This is the body of a drone's left wing, later wrapped in ironed-on film. Make it as light as you can; 400 a year, no moulds.

Datum: x out from the core's root, y aft from the trailing edge, z up from the flat underside, in mm. Length 612. Root chord 360, 34 thick; tip 120, 14 thick; straight trailing edge, 5 thick, level on top for 12 to take hinge tape.

It must take, all glued:
- tube sleeves: 13 diameter, 218 long, at y -195, z 9.5; 9 diameter, 68 long, at y -100, z 7.5
- a rib 4 thick at x 208, y -228 to -178, 20 high
- carbon strips: 8 high x 2 at 76% of the chord from the trailing edge; 3 wide x 1 at y -14
- a servo frame 43 x 46 x 12 with a 1 mm lid, x 337 to 380, y -60.5; the servo arm needs room to x 396
- the servo's lead, with an 8 x 2.6 plug, to the root at y -176
- nuts behind the end ribs: root y -240, z 15; tip y -92 and -66, z 6.

Lift at 5 g: 38 N.

A solid core of 30 g/L foam weighs 73 g and supports the film everywhere but over the grooves. Carbon takes the bending and the film takes the twist, so the foam only has to hold the shape.

It is routed from a block, first from below and then from above. The underside is a true plane, so the half-finished core lies flat for the second cut. Straight lines join root and tip, which gives a leading edge swept about 21 degrees.

Sleeves, strips and rib all go in from below, in open grooves little wider than the pieces. The 8 mm strip stands upright in its groove, where it is stiffest against lift.

The servo's pocket opens upward and leaves a 3 mm floor, except where the lead's channel enters. A straight channel, 12 mm wide and 7 mm deep, runs from it to the root. The plug slides through, and there is room for slack lead. Short recesses behind both ends clear the nuts.

The model, in build123d:

```python
"""Left wing core."""

from functools import cache
from math import atan2, cos, degrees, radians
from build123d import *

SPAN = 1500
BODY_W = 260
PLY, THICK_PLY = 3, 4  # plywood: end ribs; the rib at x 208
PLAY = 0.2  # round tubes, and pieces that drop into a groove or pocket
FIN_T = 2
CORE_X = BODY_W / 2 + PLY
CORE_L = SPAN / 2 - FIN_T - PLY - CORE_X
ROOT = (360, 34, 9)  # chord, thickness, height of the leading edge
TIP = (120, 14, 5)
TIP_TRIM = 20  # the taper runs on beyond the tip, and is cut off square
EDGE_T = 5  # thickness of the trailing edge
LAND = 12  # level strip under the hinge tape
CREST_AT, FLAT_TO, SPAR_AT = 0.7, 0.88, 0.76  # shares of the chord, from the trailing edge
FRONT_SPAR = (2, 8, 634)  # carbon strip: wide, high, long
SPAR_IN_RIB = 2.6  # its root end stands in a notch of the root rib
SPAR_RIB = (208, -228, -178, 20)  # ties the main sleeve's end to the spar: x, from and to y, high
REAR_SPAR = (3, 1, 608)
REAR_SPAR_Y = -14
MAIN_JOINER = (-195, 9.5, 12, 700)  # y, height over the wing's underside, diameter, length
REAR_JOINER = (-100, 7.5, 8, 400)
SLEEVE_WALL = 0.4
RETAINER = (-240, 15)  # y, height
LEAD_HOLE = (-176, 5)  # y, height
LEAD_GROOVE_W, LEAD_GROOVE_H = 12, 7  # a straight channel from the root to the servo, through which the lead's plug slides
FIN_KNOB = (-92, 6)  # y, height
FIN_SCREW = (-66, 6)
NUT_ROOM = (6, 5, 5)  # in the core, at the blind nuts: beside each nut, deep, over it
SERVO_Y, SERVO_FLOOR = -69, 3
SERVO_L = 30
SERVO_AXIS = 6.5
SERVO_COVER_XS, SERVO_COVER_L = (470, 513), 46
SERVO_SCREW_X = 475
SERVO_POCKET_END_X = 529
SERVO_POCKET_R = 3.5
SERVO_MID_Y = SERVO_Y - SERVO_AXIS + SERVO_L / 2
LEAD_GROOVE = ((SERVO_SCREW_X + 2 - CORE_X, SERVO_MID_Y), (0, LEAD_HOLE[0]))  # its ends, in the core


def window(x0, x1, y0, y1, r):
    """A rectangle between two x and two y, with round corners."""
    with BuildSketch() as outline:
        with Locations(((x0 + x1) / 2, (y0 + y1) / 2)):
            RectangleRounded(abs(x1 - x0), abs(y1 - y0), r)
    return outline.sketch


def tapered(x):
    """Chord, thickness and leading-edge height of the wing at x."""
    return [root + (tip - root) * x / CORE_L for root, tip in zip(ROOT, TIP)]


def section_curves(x):
    """Bezier points (y, z) of the reflexed section at x: back, brow and chin, from the trailing edge round to the flat underside."""
    chord, thick, nose = tapered(x)
    crest, lead = (-CREST_AT * chord, thick), (-chord, nose)
    return (((-LAND, EDGE_T), (-LAND - 0.1 * chord, EDGE_T), (-0.45 * chord, thick), crest),
            (crest, (-0.88 * chord, thick), (-chord, nose + 0.45 * (thick - nose)), lead),
            (lead, (-chord, 0.35 * nose), (-0.96 * chord, 0), (-FLAT_TO * chord, 0)))


def wing_section(x):
    """The curves stay separate edges, so that straight lines join like points of root and tip."""
    curves = section_curves(x)
    corners = (curves[-1][-1], (0, 0), (0, EDGE_T), curves[0][0])
    return Face(Wire([*[Edge.make_line(a, b) for a, b in zip(corners, corners[1:])], *[Edge.make_bezier(*points) for points in curves]]))


SPAR_SWEEP = degrees(atan2(SPAR_AT * (ROOT[0] - TIP[0]), CORE_L))


def spar_y(x):
    return -SPAR_AT * tapered(x)[0]


def spar_place():
    """Middle and sweep of the front spar."""
    x = FRONT_SPAR[2] / 2 * cos(radians(SPAR_SWEEP)) - SPAR_IN_RIB
    return Location((x, spar_y(x), 0), (0, 0, SPAR_SWEEP))


def sleeve_size(joiner):
    """Outside diameter and length of a joiner's sleeve."""
    return joiner[2] + PLAY + 2 * SLEEVE_WALL, joiner[3] / 2 - BODY_W / 2 + 1


def wing_grooves():
    """Outline and depth of each groove in the core's underside."""
    beside, deep, over = NUT_ROOM
    rib_x, rib_front, rib_back, rib_h = SPAR_RIB
    grooves = {"fin nuts": (window(CORE_L - deep, CORE_L + 10, FIN_KNOB[0] - beside, FIN_SCREW[0] + beside, 3.5), FIN_KNOB[1] + over),
               "root nut": (window(-10, deep, RETAINER[0] - beside, RETAINER[0] + beside, 3.5), RETAINER[1] + over)}
    with BuildSketch() as groove:
        with Locations(spar_place()):
            Rectangle(FRONT_SPAR[2] + 20, FRONT_SPAR[0] + PLAY)
    grooves["front spar"] = groove.sketch, FRONT_SPAR[1]
    with BuildSketch() as groove:
        with Locations((CORE_L / 2, REAR_SPAR_Y)):
            Rectangle(CORE_L + 16, REAR_SPAR[0] + PLAY)
    grooves["rear spar"] = groove.sketch, REAR_SPAR[1]
    for name, joiner in (("main sleeve", MAIN_JOINER), ("rear sleeve", REAR_JOINER)):
        d, length = sleeve_size(joiner)
        grooves[name] = window(-10, length - PLY + 3.5, joiner[0] - d / 2 - 0.05, joiner[0] + d / 2 + 0.05, 3.5), joiner[1] + d / 2
    with BuildSketch() as groove:
        with Locations((rib_x, (rib_front + rib_back) / 2)):
            SlotCenterToCenter(rib_back - rib_front, THICK_PLY + PLAY, rotation=90)
    grooves["rib"] = groove.sketch, rib_h
    servo, root = (Vector(end) for end in LEAD_GROOVE)
    with BuildSketch() as groove:
        SlotArc(Edge.make_line(servo, root + (root - servo).normalized() * LEAD_GROOVE_W / 2), LEAD_GROOVE_W)
    grooves["servo lead"] = groove.sketch, LEAD_GROOVE_H
    return grooves


def servo_pocket(more=0):
    half = (SERVO_COVER_L + PLAY) / 2 + more
    return window(SERVO_COVER_XS[0] - PLAY / 2 - more - CORE_X, SERVO_POCKET_END_X + more - CORE_X, SERVO_MID_Y - half, SERVO_MID_Y + half, SERVO_POCKET_R + more)


@cache
def make_left_wing_core():
    """Solid foam, with grooves from below and the servo's pocket from above."""
    with BuildPart() as core:
        blank = loft([Plane.YZ.offset(x) * wing_section(x) for x in (0, CORE_L + TIP_TRIM)], ruled=True, mode=Mode.PRIVATE)
        underside, *others = blank.faces().sort_by(Axis.Z)
        add(Solid(Shell([Face(underside.outer_wire()), *others])))  # the underside is a true plane
        for outline, depth in wing_grooves().values():
            extrude(Pos(0, 0, depth) * outline, amount=depth + 1, dir=(0, 0, -1), mode=Mode.SUBTRACT)
        extrude(Pos(0, 0, SERVO_FLOOR) * servo_pocket(), amount=ROOT[1], dir=(0, 0, 1), mode=Mode.SUBTRACT)
        split(bisect_by=Plane.YZ.offset(CORE_L), keep=Keep.BOTTOM)
    return core.part


result = make_left_wing_core()
```
